We need 400 a year of a skin that forms half the back, one end and the front corner of an air shower's side case, which is 2,000 mm long, 250 thick and 2,150 high and may weigh 250 kg at most, of which 204 are already planned. Measured from the case's middle and the floor, it meets the other half at 0 and the chamber wall at 930 mm, behind a door jamb that covers the front from 910 to 1,000 and takes M5 bolts at 970, at heights of 80, 545, 1,010, 1,475 and 1,940; decks cross inside at 0, 590, 1,690 and 2,150, with 25 mm flanges that point up from the first and third and down from the others, and the chamber wall gives way to a fascia at 1,680. Two 16 mm signal lamps sit in the end face, 1,880 high and 30 mm either side of its centreline, air at 700 Pa presses on the ribbed back, and paint can't reach the case's closed end cells.

One folded sheet gives back, end and front return without a seam at the case's outer corners. I use 1.0 mm galvanised steel, laser-cut and bent, since the zinc protects the cells that paint misses. At about 1,340 x 2,150 mm flat, 1.5 mm sheet would add 1.34 x 2.15 x 0.5 x 7.85 = 11 kg a shell, and the case has only 46 kg to spare. A whole back with both ends would be about 2,650 mm wide when flat, too large for a 1,500 x 3,000 sheet.

The front return is 70 mm wide, so its seam lies 20 mm inside the jamb's edge and is hidden. Both upright seams have lips of 15 mm, folded inward for welding to the neighbour's lips. They are split into three lengths that stop at least 5 mm short of the decks and their flanges.

Five 6.4 mm holes take self-clinching M5 nuts for the jamb, because nobody can hold a nut inside the closed case. The lamp holes are 16.2 mm.

The model, in CadQuery:

```python
"""Signal shell: x runs from the case's middle, y up from the floor, and z out of the front face, which lies on z = 0."""

import cadquery as cq

LENGTH = 2000
HEIGHT = 2150
CASE = 250  # thickness of a side case
SHEET = 1.0
BEND = 3  # inside radius on the long panels and frames; small pieces are bent to one thickness
FLANGE = 25  # welding flange of decks, partitions and roof
CLINCH = {5: (6.4, 8.7, 2), 6: (8.7, 11, 4)}  # self-clinching nuts: hole, body, height


def grid(xs, ys):
    return [(x, y) for x in xs for y in ys]


def row(pitch, count, middle=0):
    return [middle + pitch * (k - (count - 1) / 2) for k in range(count)]


WALL_END = 930  # where wall panels and fascia meet the shell's return, behind the jamb
WALL_TOP = 1680
BLOWER_DECK, UPPER_DECK = 590, 1690  # floor and ceiling of the filter bays
LIP, LIP_BEND, LIP_CLEAR = 15, BEND + SHEET, 5  # the skins meet in lips, which are folded inward between the decks
STOREYS = [(low + LIP_CLEAR, high - LIP_CLEAR) for low, high in ((FLANGE, BLOWER_DECK - FLANGE), (BLOWER_DECK, WALL_TOP), (UPPER_DECK + FLANGE, HEIGHT - FLANGE))]
JAMB_SCREW_YS, JAMB_SCREW_Z = row(465, 5, 1010), -30
SIGNAL_Y = 1875
SIGNAL_LAMPS = grid(row(60, 2), [5])
LAMP_HOLE = 16.2


def holes(d, spots, on, reach=5):
    return on.pushPoints(spots).circle(d / 2).extrude(reach, both=True)


def lip(x, z, inward, low, high):
    """A lip along y at the sheet edge (x, z), on a sheet that lies toward +x; inward: 1 if it is folded toward +z, -1 toward -z."""
    return (
        cq.Workplane("XZ", origin=(x, low, z))
        .moveTo(0, LIP * inward)
        .vLineTo(LIP_BEND * inward)
        .tangentArcPoint((LIP_BEND, 0), relative=False)
        .hLineTo(2 * LIP_BEND)
        .vLineTo(SHEET * inward)
        .hLineTo(LIP_BEND)
        .tangentArcPoint((SHEET, LIP_BEND * inward), relative=False)
        .vLineTo(LIP * inward)
        .close()
        .extrude(low - high)
    )


def moved(spots, to):
    return [(x + to[0], y + to[1]) for x, y in spots]


def shell_blank():
    """Half of a case's back, its end, and the return that the door frame is screwed to."""
    end = LENGTH / 2
    shell = (
        cq.Workplane("XZ")
        .moveTo(LIP_BEND, -CASE)
        .hLineTo(end - LIP_BEND)
        .tangentArcPoint((end, -CASE + LIP_BEND), relative=False)
        .vLineTo(-LIP_BEND)
        .tangentArcPoint((end - LIP_BEND, 0), relative=False)
        .hLineTo(WALL_END + LIP_BEND)
        .vLineTo(-SHEET)
        .hLineTo(end - LIP_BEND)
        .tangentArcPoint((end - SHEET, -LIP_BEND), relative=False)
        .vLineTo(-CASE + LIP_BEND)
        .tangentArcPoint((end - LIP_BEND, -CASE + SHEET), relative=False)
        .hLineTo(LIP_BEND)
        .close()
        .extrude(-HEIGHT)
    )
    for low, high in STOREYS:
        shell = shell.union(lip(0, -CASE, 1, low, high))
        shell = shell.union(lip(WALL_END, 0, -1, low, high))
    return shell.cut(holes(CLINCH[5][0], grid([end + JAMB_SCREW_Z], JAMB_SCREW_YS), cq.Workplane("XY")))


# spots on the end are (z, y)
result = shell_blank().cut(
    holes(LAMP_HOLE, moved(SIGNAL_LAMPS, (-CASE / 2, SIGNAL_Y)), cq.Workplane("ZY", origin=(LENGTH / 2, 0, 0)))
)
```
